- Carries a robot's wrist and its two motors. Datum: roll axis, y forward along it, x right.
- Root: bearing ring with 80 mm bore, face at y = 172, ten M5 on 97 mm. Static moment 150 N m, peak roll torque 150 N m.
- A 58 mm tube for the welding cable seats at y = 238 to 254. The 25 mm cable then leaves on the left.
- Wrist reducer across the arm at y = 834: body 90 mm, flange 115 mm seated at x = 96.5, twelve M4 on 102 mm. The wrist swings at x above 114.
- Two motors, 60 mm square and 94 long, at y = 464 and 574, fronts at x = 66, on plates that slide ±2 mm. Belts run at x = 41.5 and 54.5. The motors' cables, a bundle 8.5 mm thick, come in through the root beside the tube.
- Motors and belts need access and cover from splashes and spatter.
- 5 mm setting pins at both joints: to the elbow 91 mm left of the roll axis, to the wrist at y = 836, 66 mm above it.
- 300 a year.

This part hangs far from the shoulder, so it is aluminium. With rooms for two motors and two belts it is also mostly hollow, which a sand casting in A356 gives without welding. Straight outer walls would tear the mould, so those that leave the sand lean by 1.5°. The pattern leaves it sideways, along x: the mould parts at the roll axis and along the beam's left edges. On top, where the beam stands higher than the round root, a groove up to 7 mm deep lies between the two and would hold the pattern fast, so a core shapes it. The beam's top, bottom and rear and its round end grow toward the left, by 3.2 mm over 121, and the right rim keeps its size for the motors' cover. The root's collar and the setting lug slope too; their rear faces are milled with the bearing's seat. The rims for the covers stay flat, shaped by cores or milled.

A round root takes the bearing. With 450 N m allowed in motion, its worst screw sees 4 × 450 / (10 × 0.097) = 1.9 kN, well within an M5's preload. Beyond the tube's seat the root is scooped open on the left, so the welding cable can leave the roll axis.

From there a box beam runs on, offset to the right, 121 mm wide, 145 mm high at its right rim and 151 at its left, with 5.5 mm walls above and below. A 6 mm web inside carries the motor plates. The motors go in through windows in the web. Openings on both sides give access, with milled or padded rims for covers and gaskets.

Before the wrist the right side steps in from x = 152 to 110, which leaves the wrist 4 mm to swing past. The end is round about the reducer, at 74 mm radius on the right and 76 on the left.

The model, in build123d:

```python
"""Forearm."""

import math
from collections import namedtuple
from build123d import *

FOREARM_L = 834  # axis 3 to axis 5
WRIST_PITCH = 30
DRAFT = 1.5  # on walls that leave the sand, along x
LEAD_IN, REAM_ROOM = 0.5, 0.5
SLIP = 0.04
X, Y, Z, O = Vector(1, 0, 0), Vector(0, 1, 0), Vector(0, 0, 1), Vector(0, 0, 0)
CUT = Mode.SUBTRACT
PITCH = {3: 0.5, 4: 0.7, 5: 0.8, 6: 1, 8: 1.25, 10: 1.5, 12: 1.75, 16: 2}
CLEAR = {3: 3.4, 4: 4.5, 5: 5.5, 6: 6.6, 8: 9, 10: 11, 12: 13.5, 16: 18}
WRIST_ZERO_PIN = 5
Holes = namedtuple("Holes", "kind way at d depth pitch", defaults=[None])


def facing(at, way, across=None):
    """The plane through a point that looks along way."""
    way = Vector(way).normalized()
    across = Vector(across) if across is not None else Y if abs(way.X) > 0.9 else X
    return Plane(Vector(at), x_dir=across - way * across.dot(way), z_dir=way)


def on(at, way, across=None):
    return Location(facing(at, way, across))


def circle(at, way, pcd, count, start=0):
    """The points of a bolt circle."""
    return [facing(at, way).from_local_coords(polar(pcd / 2, start + 360 * k / count)) for k in range(count)]


def polar(r, angle, centre=(0, 0)):
    return centre[0] + r * math.cos(math.radians(angle)), centre[1] + r * math.sin(math.radians(angle))


def seated(frame, holes, lift=0, across=None):
    """A place over each of the holes, lift above its mouth."""
    return [frame * on(Vector(p) + holes.way * lift, holes.way, across) for p in holes.at]


def outline(corners):
    """A sketch through corners (u, v) or (u, v, radius)."""
    if sum(a[0] * b[1] - a[1] * b[0] for a, b in zip(corners, [*corners[1:], corners[0]])) < 0:
        corners = corners[::-1]
    with BuildSketch() as sketch:
        Polygon(*[c[:2] for c in corners], align=None)
        for u, v, radius in (c for c in corners if len(c) == 3):
            fillet(sketch.vertices().sort_by_distance((u, v, 0))[0], radius)
    return sketch.sketch


def panel(u0, u1, v0, v1, radius=0):
    return outline([(u, v, radius) if radius else (u, v) for u, v in ((u0, v0), (u1, v0), (u1, v1), (u0, v1))])


def lobes(a, ra, b, rb):
    """Two circles and the tangents between them."""
    heading, opening = math.degrees(math.atan2(b[1] - a[1], b[0] - a[0])), math.degrees(math.acos((ra - rb) / math.dist(a, b)))
    with BuildSketch() as sketch:
        with BuildLine():
            ThreePointArc(*[polar(rb, heading + t, b) for t in (-opening, 0, opening)])
            ThreePointArc(*[polar(ra, heading + t, a) for t in (opening, 180, -opening)])
            for t in (opening, -opening):
                Line(polar(ra, heading + t, a), polar(rb, heading + t, b))
        make_face()
    return sketch.sketch


def prism(sketch, way, start, end, mode=Mode.ADD, edge=(0, 0), bevel=(0, 0), draft=0):
    """Extrudes a sketch along X (drawn in y, z), Y (x, z) or Z (x, y); edge rounds its first and its last rim, and bevel chamfers them."""
    plane = facing(way * start, -Y if way == Y else way)
    with BuildPart() as lump:
        extrude(plane * sketch, amount=abs(end - start), dir=way * math.copysign(1, end - start), taper=draft)
        for level, radius, width in zip((start, end), edge, bevel):
            rim = [e for e in lump.edges() if all(abs((e @ t).dot(way) - level) < 1e-4 for t in (0, 0.5))]
            if radius:
                fillet(rim, radius)
            elif width:
                chamfer(rim, width)
    add(lump.part, mode=mode)


def turned(profile, at=O, way=Z, mode=Mode.ADD):
    """Revolves a profile of (radius, height) about a line."""
    plane = facing(at, way)
    revolve(Plane(plane.origin, x_dir=plane.x_dir, z_dir=-plane.y_dir) * outline(profile), Axis(plane.origin, way), mode=mode)


def rod(d, start, end, at=O, way=Z, mode=Mode.ADD, bore=0):
    turned([(bore / 2, start), (d / 2, start), (d / 2, end), (bore / 2, end)], at, way, mode)


def core_drill(holes):
    return round(holes.d - (holes.pitch or PITCH[holes.d]), 2)


def machined(*sets):
    """Cuts sets of holes into the part that is being built."""
    for h in sets:
        r, floor = h.d / 2, -h.depth
        wall = [(r, 0), (r, floor)]
        if h.kind == "tap":
            wall += [(core_drill(h) / 2, floor), (core_drill(h) / 2, floor - 2 * (h.d - core_drill(h)))]
        elif h.kind == "ream":
            wall += [(r - 0.1, floor), (r - 0.1, floor - REAM_ROOM)]
        elif h.kind == "seat":
            wall = [(r + LEAD_IN, 0), (r, -LEAD_IN), (r, floor)]
        elif h.kind == "countersink":
            wall = [(r, 0), (r + floor, floor)]
        with BuildPart() as tool:
            turned([(0, 0), *wall, (0, wall[-1][1])])
        with Locations(*seated(Location(), h)):
            add(tool.part, mode=CUT)


def below(holes, drop, kind, d, depth, pitch=None):
    """Holes in line with others, whose mouths lie drop deeper."""
    return Holes(kind, holes.way, [Vector(p) - holes.way * drop for p in holes.at], d, depth, pitch)


FOAM_GAP = 2


def screw_pads(threads):
    """Cast pads that a cover is screwed down on, so that its foam gasket keeps its height."""
    for p in threads.at:
        rod(2 * threads.d, -FOAM_GAP, 0, p, threads.way)


Reducer = namedtuple("Reducer", "flange thick body depth pcd count screw out out_z out_pcd out_count out_screw bore ratio")
REDUCER_5 = Reducer(115, 9, 90, 27.5, 102, 12, 4, 76, 21, 57, 12, 4, 36, 50)  # hollow strain wave, size 25


def case_circle(r, at, way):
    return circle(at, way, r.pcd, r.count, 180 / r.count)


NOSE_Y = 172
BEARING_4 = (80, 165, 22)  # crossed roller bearing
BEARING_4_INNER_PCD = 97
BEARING_4_SCREWS = 10
ZERO_4_X, ZERO_4_LUG = -91, 7
CONDUIT_BORE = 55
CONDUIT_D = 58
SHAFT_4_BORE = 76
CONDUIT_END = 254
ROOT_R, ROOT_WALL_Y, SCOOP_Y, SCOOP_END = 75, 192, 268, 393
BEAM_X0, BEAM_X1, BEAM_Z0, BEAM_Z1, BEAM_Y0, BEAM_Y1, BEAM_WALL, LIP = 31, 152, -63, 82, 185, 646, 5.5, 8
CRANK_Y, BRIDGE_Y, CHEEK_R, CHEEK_X = 696, 731, 73, 110
lean = lambda x: (BEAM_X1 - x) * math.tan(math.radians(DRAFT))  # how far a drafted wall stands out at x, against the right rim
WEB_X = 66
WEB_T = 6
REDUCER_5_X = 96.5
BELT_PITCH = 5
PULLEY_TEETH = 24
WHEEL_5_TEETH = 36
BELT_5_TEETH = 134
BELT_6_TEETH = 172
pitch_radius = lambda teeth: teeth * BELT_PITCH / (2 * math.pi)


def belt_span(teeth, large, small):
    """The distance between two pulleys that a belt of so many teeth asks."""
    free, step = (teeth - (large + small) / 2) * BELT_PITCH, pitch_radius(large) - pitch_radius(small)
    return (free + math.sqrt(free * free - 8 * step * step)) / 4


MOTOR_5_Y = FOREARM_L - belt_span(BELT_5_TEETH, WHEEL_5_TEETH, PULLEY_TEETH)
MOTOR_6_Y = FOREARM_L - belt_span(BELT_6_TEETH, PULLEY_TEETH, PULLEY_TEETH)
MOTOR_PLATE_SLOTS = [(u, v) for u in (-40, 40) for v in (-28, 28)]
BELT_COVER_SCREWS = [(y, z) for y in (410, 520, 630) for z in (-45, 64)]
CHEEK_COVER_SCREWS = [(BRIDGE_Y + 9, -45), (BRIDGE_Y + 9, 64), *[polar(CHEEK_R - 9, angle, (FOREARM_L, 0)) for angle in (-100, -35, 35, 100)]]
SIDE_COVER_SCREWS = [(y, z) for y in (200, 344, 488, 632) for z in (BEAM_Z0 + 8, BEAM_Z1 - 8)]
BELT_WINDOW = (SCOOP_END + 14, BEAM_Y1 - 12, -38, 57, 8)
MOTOR_WINDOW = (BEAM_Y0 + 12, BEAM_Y1 - 14, BEAM_Z0 + 14, BEAM_Z1 - 14, 10)
CHEEK_WINDOW = ((BRIDGE_Y + 62, 0), 44, (FOREARM_L, 0), CHEEK_R - 16)
SADDLE_Y, SADDLE_T = 316, 10
COVER_THREADS = Holes("tap", -X, [(BEAM_X0 - FOAM_GAP, y, z) for y, z in BELT_COVER_SCREWS + CHEEK_COVER_SCREWS], 4, 11.6)
SIDE_THREADS = Holes("tap", X, [(BEAM_X1, y, z) for y, z in SIDE_COVER_SCREWS], 4, 9)
WEB_THREADS = Holes("tap through", -X, [(WEB_X, y + u, v) for y in (MOTOR_5_Y, MOTOR_6_Y) for u, v in MOTOR_PLATE_SLOTS], 4, WEB_T)
SADDLE_HOLES = Holes("drill through", X, [(BEAM_X0 + LIP, SADDLE_Y, z) for z in (-6, 14)], CLEAR[4], LIP)
FOREARM_CLIPS = Holes("tap", X, [*[(BEAM_X0 + 22, y, 40) for y in (280, 340)], (WEB_X + 21, 470, 46)], 5, 11)
ZERO_5_R, ZERO_5_ANGLE = 66, 118  # on the wrist
FOREARM_ZEROS = [Holes("ream through", -Y, [(ZERO_4_X, NOSE_Y + 1.5, 0)], WRIST_ZERO_PIN, 20), Holes("ream", X, [(CHEEK_X, *polar(ZERO_5_R, ZERO_5_ANGLE - WRIST_PITCH, (FOREARM_L, 0)))], WRIST_ZERO_PIN, 8)]
REDUCER_5_POCKET = Holes("seat", X, [(CHEEK_X, FOREARM_L, 0)], REDUCER_5.flange + 1, CHEEK_X - REDUCER_5_X)
REDUCER_5_SEAT = below(REDUCER_5_POCKET, REDUCER_5_POCKET.depth, "seat", REDUCER_5.body, 21)
FOREARM_HOLES = [
    COVER_THREADS, WEB_THREADS, SIDE_THREADS, REDUCER_5_POCKET, REDUCER_5_SEAT,
    Holes("tap", X, case_circle(REDUCER_5, (REDUCER_5_X, FOREARM_L, 0), X), 4, 9), SADDLE_HOLES, FOREARM_CLIPS,
    Holes("seat", -Y, [(0, NOSE_Y - 5, 0)], SHAFT_4_BORE, ROOT_WALL_Y - NOSE_Y + 6), Holes("seat", -Y, [(0, CONDUIT_END - 16, 0)], CONDUIT_D + 0.2, 16),
    Holes("tap", -Y, circle((0, NOSE_Y, 0), Y, BEARING_4_INNER_PCD, BEARING_4_SCREWS), 5, 14.5), *FOREARM_ZEROS]


def cheek_outline(rear, inset):
    """The beam from the side, with its round end about axis 5."""
    r, top, bottom = CHEEK_R - inset, BEAM_Z1 - inset, BEAM_Z0 + inset
    upper, lower = polar(r, 85, (FOREARM_L, 0)), polar(r, -95.5, (FOREARM_L, 0))
    with BuildSketch() as sketch:
        with BuildLine():
            ThreePointArc(lower, (FOREARM_L + r, 0), upper)
            Polyline(upper, *[(BRIDGE_Y, top)] * (rear < BRIDGE_Y), (rear, top), (rear, bottom), *[(BRIDGE_Y, bottom)] * (rear < BRIDGE_Y), lower)
        make_face()
    return sketch.sketch


def crank_cut(inset):
    prism(outline([(BEAM_X1 - inset, BEAM_Y1 - inset / 2), (CHEEK_X - inset, CRANK_Y - inset / 2, 20), (CHEEK_X - inset, 920), (170, 920), (170, BEAM_Y1 - inset / 2)]), Z, -90, 90, CUT)


def forearm_room():
    z0, z1 = BEAM_Z0 + BEAM_WALL, BEAM_Z1 - BEAM_WALL
    with BuildPart() as room:
        x0, x1 = BEAM_X0 + LIP, BEAM_X1 - 13
        prism(outline([(x0, z0 - lean(x0), 7), (x1, z0 - lean(x1), 7), (x1, z1 + lean(x1), 7), (x0, z1 + lean(x0), 7)]), Y, ROOT_WALL_Y, FOREARM_L - CHEEK_R + 8)
        crank_cut(BEAM_WALL + 1)
        prism(outline([(BRIDGE_Y, z1), (FOREARM_L, z1 - 12), (FOREARM_L, z1 + 5), (BRIDGE_Y, z1 + 5)]), X, 0, BEAM_X1, CUT)
        rod(2 * ROOT_R - 14, ROOT_WALL_Y, CONDUIT_END - 5, way=Y)
        rod(CONDUIT_D + 14, CONDUIT_END - 16, CONDUIT_END, way=Y, mode=CUT)
        prism(panel(SCOOP_END + 12, FOREARM_L, -90, 90), X, WEB_X, WEB_X + WEB_T, CUT)
        for y in (MOTOR_5_Y, MOTOR_6_Y):
            prism(panel(y - 34, y + 34, -32, 32, 4), X, WEB_X, WEB_X + WEB_T)
        for p in FOREARM_CLIPS.at:
            rod(16, -20, 0, p, X, CUT)
        prism(panel(*MOTOR_WINDOW), X, BEAM_X1 - 15, BEAM_X1)
        prism(panel(*BELT_WINDOW), X, BEAM_X0, BEAM_X0 + LIP)
        prism(panel(BEAM_Y1 - 20, BRIDGE_Y + 40, -27, 27), X, BEAM_X0 + 4.5, BEAM_X0 + LIP)  # the belt's way under the bridge
        prism(lobes(*CHEEK_WINDOW), X, BEAM_X0, WEB_X)
        rod(2 * CHEEK_R - 34, BEAM_X0, WEB_X + 11, (0, FOREARM_L, 0), X)
    return room.part


def forearm_casting():
    with BuildPart() as root:
        turned([(0, NOSE_Y - 5), (BEARING_4[0] / 2 - SLIP / 2, NOSE_Y - 5), (BEARING_4[0] / 2 - SLIP / 2, NOSE_Y), (56, NOSE_Y), (56, NOSE_Y + 1.5), (80, NOSE_Y + 1.5), (80, BEAM_Y0 - 5, 2),
                (ROOT_R, BEAM_Y0), (ROOT_R, SCOOP_Y + 60), (ROOT_R - 7, SCOOP_END), (ROOT_R - 14, SCOOP_END), (ROOT_R - 8, SCOOP_Y + 60), (ROOT_R - 8, CONDUIT_END + 4, 6), (0, CONDUIT_END + 4)], way=Y)
        prism(outline([(-80, SCOOP_Y - 1), (-48, SCOOP_Y + 6, 60), (8, SCOOP_Y + 58, 90), (BEAM_X0 + 1, SCOOP_END + 1), (-80, SCOOP_END + 1)]), Z, -90, 90, CUT)
    with BuildPart() as forearm:
        edge = BEAM_X0 + 2  # the left rim is bevelled up to here, and the draft starts
        loft([on(X * x, X) * cheek_outline(CRANK_Y, inset).face() for x, inset in ((BEAM_X0, 2 - lean(edge)), (edge, -lean(edge)), (BEAM_X1, 0))], ruled=True)
        prism(outline([(BEAM_X0, BEAM_Z0 - lean(BEAM_X0), 11), (BEAM_X1, BEAM_Z0), (BEAM_X1, BEAM_Z1), (BEAM_X0, BEAM_Z1 + lean(BEAM_X0), 11)]), Y, BEAM_Y0 - 5, CRANK_Y)
        prism(outline([(0, BEAM_Y0 - lean(0)), (170, BEAM_Y0 - lean(170)), (170, 160), (0, 160)]), Z, -90, 90, CUT)  # draft of the rear wall
        crank_cut(0)
        add(root.part)
        prism(lobes((-62, 0), 24, (ZERO_4_X, 0), ZERO_4_LUG), Y, NOSE_Y + 1.5, NOSE_Y + 21.5)  # zeroing lug
        prism(outline([(-77, NOSE_Y + 21.5), (-100, NOSE_Y + 20.9), (-100, NOSE_Y + 22)]), Z, -25, 25, CUT)  # its draft
        add(forearm_room(), mode=CUT)
        rod(CONDUIT_BORE - 1, NOSE_Y - 5, CONDUIT_END + 5, way=Y, mode=CUT)
        prism(panel(CRANK_Y + 2, CRANK_Y + 14, -36, 52, 5), X, BEAM_X0, BEAM_X0 + 1.2, CUT)  # strap groove across the bridge
        for y0, y1 in ((SCOOP_Y, SADDLE_Y - SADDLE_T / 2 - 1), (SADDLE_Y + SADDLE_T / 2 + 1, SCOOP_END)):
            prism(panel(y0, y1, -10, 10, 3), X, BEAM_X0, BEAM_X0 + 1.5, CUT)  # track of the welding conduit
        screw_pads(COVER_THREADS)
    return forearm.part


with BuildPart() as forearm:
    add(forearm_casting())
    machined(*FOREARM_HOLES)

result = forearm.part
```
